Design the pivot for a drone arm that folds down by hand through 95°. Taking the middle of the joint as datum, two fixed cheeks, each 6 mm thick, are centred 9.25 mm to either side. The arm's two ears lie outside them, from 12.35 to 15.35 mm. All four bores are 5.0 mm. Two small extension springs hook round the pivot at 3.1 mm either side of the middle.

In flight the joint pulls on the pivot with about 560 N. A hard landing makes that 780 N, shared by the two sides. It works outdoors in dry weather, must not creep out with vibration, and has to come apart for service with hand tools. We need 400 a year.

A plain pin does this, turned from 42CrMo4 and nickel-plated against rust. At 4.95 mm across it turns freely in the 5.0 mm bores.

In a hard landing each side carries 390 N, and the middles of ear and cheek are 4.6 mm apart. That is 1.8 N m over a section modulus of 11.9 mm³, or about 150 MPa, which is low for this steel.

I hold it with a size 4 E-clip at each end instead of a head and one clip. The pin is then symmetrical and can be pushed out either way. The grooves are 4 mm across and 0.75 mm wide for a 0.7 mm clip, and start 0.1 mm outside the ears so that the clips don't pinch the joint. Beyond each groove another 1.5 mm of pin, chamfer included, backs the clip, which makes the pin 35.4 mm long. Chamfers of 0.4 mm help it into the bores.

The part in FreeCAD (millimetres):

```python
"""Fold axle."""

import FreeCAD as App
import Part
from FreeCAD import Vector

LEAD_IN = 0.4
CHEEK_T = 6
CHEEK_V = 9.25
EAR_T = 3
EAR_PLAY = 0.1
FORK_IN = CHEEK_V + CHEEK_T / 2 + EAR_PLAY
FORK_OUT = FORK_IN + EAR_T
AXLE_D = 5
AXLE_PLAY = 0.05
CLIP_GROOVE = 4
CLIP_SLOT = 0.75
AXLE_END = 1.5


def make_round(outline):
    """A piece revolved about Z from its (radius, height) outline."""
    points = [Vector(r, 0, z) for r, z in outline]
    profile = Part.Face(Part.makePolygon(points + points[:1]))
    return profile.revolve(Vector(0, 0, 0), Vector(0, 0, 1), 360)


AXLE_CLIP_V = FORK_OUT + EAR_PLAY
AXLE_HALF = AXLE_CLIP_V + CLIP_SLOT + AXLE_END


def groove(r, bottom, start, width):
    return [(r, start), (bottom, start), (bottom, start + width), (r, start + width)]


def both_ends(half):
    return [(r, -z) for r, z in reversed(half)] + half


r = (AXLE_D - AXLE_PLAY) / 2

result = make_round(both_ends([
    *groove(r, CLIP_GROOVE / 2, AXLE_CLIP_V, CLIP_SLOT),
    (r, AXLE_HALF - LEAD_IN),
    (r - LEAD_IN, AXLE_HALF),
    (0, AXLE_HALF),
]))
Part.show(result)
```
